- Blows cooling air over a closed motor's housing, equally well in both directions.
- Datum: the shaft shoulder it rests against; sizes count rearward.
- Shaft: 11.95 mm with a flat 5 mm from the axis. A circlip sits 18.1 mm from the shoulder.
- In front: a fixed shield 2 mm ahead of the shoulder.
- Behind: an inlet grille at 23 mm, open to 43 mm radius.
- Around: a fixed cover, about 58.5 mm inside radius, that turns the air forward.
- Speed 1,500 rpm; starts and stops with the motor.
- Warm shaft, 40 °C room, lint.
- Fitted by hand, without tools other than circlip pliers.
- Quantity: 5,000 a year.

Because the motor may turn either way, the eleven blades are straight and radial. They stand on a 2 mm disc, 100 mm across, which leaves just over 8 mm to the cover for air to turn forward. Tip speed is π × 0.1 × 25 = 7.9 m/s. A shallow cone cut from the blades' rear edges opens the inlet.

The hub is 18 mm long, filling the space between shoulder and circlip with 0.1 mm to spare. Only its rear 8 mm fits closely, a 12 mm bore with a flat that drives it. The front 10 mm widens by 1° a side as a lead-in, so it slides on by hand.

Glass-filled PA6 keeps the flat firm on a warm shaft. The fan is injection moulded, parted at the back of the disc, with blades tapered for release.

The part in CadQuery (millimetres):

```python
"""Fan."""

import math

import cadquery as cq

DRAFT = 2
FAN_D = 100
FAN_L = 18
FAN_WALL = 2
FAN_HUB_D = 17
FAN_SEAT_L = 8
BLADES = 11
BLADE_T = 1.7
FAN_SEAT_D = 12
FAN_FLAT = 5
FAN_PLAY = 0.05  # the fan slides on by hand; the flat drives it and the circlip keeps it


def turned(corners):
    """A body of revolution about z from its (radius, z) corners."""
    return cq.Workplane("XZ").polyline(corners).close().revolve(360, (0, 0), (0, 1))


def bore(plane, grow=0):
    """The outline of the bore, a circle with a flat, grown by an offset."""
    radius = FAN_SEAT_D / 2 + grow
    flat = FAN_FLAT + FAN_PLAY / 2 + grow
    y = math.sqrt(radius**2 - flat**2)
    return plane.moveTo(flat, y).threePointArc((-radius, 0), (flat, -y)).close()


hub, tip = FAN_HUB_D / 2, FAN_D / 2

blades = (
    cq.Workplane("XY", origin=(0, 0, FAN_WALL))
    .polarArray((hub + tip) / 2 - 1, 0, 360, BLADES)
    .rect(tip - hub, BLADE_T)
    .extrude(FAN_L - FAN_WALL, taper=0.8)
)
eye = turned([(0, FAN_L - 6), (FAN_D / 3, FAN_L + 0.5), (0, FAN_L + 0.5)])  # inlet eye
body = (
    turned([(0, 0), (tip, 0), (tip, FAN_WALL), (hub + 0.3, FAN_WALL), (hub, FAN_L), (0, FAN_L)])
    .edges("%CIRCLE")
    .edges(cq.selectors.RadiusNthSelector(1))  # the foot of the hub
    .fillet(1)
)

seat_z = FAN_L - FAN_SEAT_L
seat = bore(cq.Workplane("XY", origin=(0, 0, seat_z))).extrude(FAN_SEAT_L)
lead_in = bore(
    bore(cq.Workplane("XY", origin=(0, 0, seat_z))).workplane(offset=-seat_z),
    seat_z * math.tan(math.radians(DRAFT / 2)),
).loft(ruled=True)

result = blades.cut(eye).union(body).cut(seat).cut(lead_in)
```
